Please design the pinion that takes a small brushless motor's torque into a gear train. We need 1,000 a year.

The motor shaft is 1.5 mm across, with a flat 0.6 mm from its axis. The flat starts at z = 0 and ends with the shaft at z = 2.3 mm. The wheel it drives has 51 teeth of module 0.3, 20 degree pressure angle and a profile shift of -0.35. It is 1.4 mm wide, from z = 0.9 to 2.3 mm, on an axis 9.15 mm away. The mesh must reduce 5.1 to 1.

The motor turns at up to 14,000 rpm and gives 22 mN m for two seconds at a time. The train is greased for life and runs at 0 to 40 °C.

A ratio of 5.1 on a 51-tooth wheel means 10 teeth, and the centre distance then calls for a shift of +0.35. That suits so small a pinion. It reduces undercut, and it lifts the root circle to 2.46 mm, which leaves 0.46 mm of steel round the bore.

The peak tooth force is 22 mN m / 1.5 mm = 15 N over the wheel's 1.4 mm. With a form factor of 0.28 that is 15 / (1.4 x 0.3 x 0.28), or about 130 MPa at the root. Tempered 42CrMo4 carries that without case-hardening, so nothing distorts after cutting. The blank is turned and hobbed.

The pinion is 2.3 mm wide, the full length of the flat, so the whole flat drives it. The bore is broached to the shaft's D shape with 0.015 mm of room all round, which retaining compound fills. The flat carries the torque and the compound stops the pinion from creeping along the shaft.

The part in build123d (millimetres):

```python
"""Motor pinion. Driven by the shaft's flat, and bonded with retaining compound."""

import math
from collections import namedtuple
from build123d import *

MOTOR_SHAFT_D = 1.5
MOTOR_FLAT = 0.6
FIT_PLAY = 0.03
Gear = namedtuple("Gear", "module teeth shift z width")  # z: the gear's height in the whole servo, not used here; the pinion is built up from z = 0, where the shaft's flat starts
PRESSURE_ANGLE, SHIFT, BACKLASH = 20, 0.35, 0.02
MOTOR_PINION = Gear(0.3, 10, SHIFT, 26.6, 2.3)


def tip_d(gear):
    return gear.module * (gear.teeth + 2 + 2 * gear.shift)


def polar(origin, radius, angle):
    return origin[0] + radius * math.cos(math.radians(angle)), origin[1] + radius * math.sin(math.radians(angle))


def flatted_outline(play=0.0):
    """The end of the motor's shaft."""
    with BuildSketch() as plan:
        Circle(MOTOR_SHAFT_D / 2 + play)
        with Locations((MOTOR_FLAT + play, 0)):
            Rectangle(MOTOR_SHAFT_D, MOTOR_SHAFT_D, align=(Align.MIN, Align.CENTER), mode=Mode.SUBTRACT)
    return plan.sketch


def gear_outline(gear):
    """Involute teeth, 2.25 modules deep; the first one points along x."""
    angle, tip = math.radians(PRESSURE_ANGLE), tip_d(gear) / 2
    pitch, root = gear.module * gear.teeth / 2, tip - 2.25 * gear.module
    base = pitch * math.cos(angle)
    thickness = gear.module * (math.pi / 2 + 2 * gear.shift * math.tan(angle)) - BACKLASH

    def half_tooth(radius):
        roll = math.acos(min(base / radius, 1))
        return math.degrees(thickness / (2 * pitch) + math.tan(angle) - angle - math.tan(roll) + roll)

    start, step = max(base, root), 360 / gear.teeth
    radii = [start + (tip - start) * (k / 4) ** 1.5 for k in range(5)]
    with BuildSketch() as plan:
        with BuildLine():
            for middle in (k * step for k in range(gear.teeth)):
                rising, falling = ([polar((0, 0), r, middle + side * half_tooth(r)) for r in radii] for side in (-1, 1))
                feet = [polar((0, 0), root, middle + a) for a in (-half_tooth(root), half_tooth(root), step - half_tooth(root))]
                Spline(rising)
                Spline(falling)
                RadiusArc(rising[-1], falling[-1], -tip)
                RadiusArc(feet[1], feet[2], -root)
                if root < base:
                    Line(feet[0], rising[0])
                    Line(feet[1], falling[0])
        make_face()
    return plan.sketch


with BuildPart() as pinion:
    extrude(gear_outline(MOTOR_PINION), MOTOR_PINION.width)
    extrude(flatted_outline(FIT_PLAY / 2), MOTOR_PINION.width, mode=Mode.SUBTRACT)

result = pinion.part
```
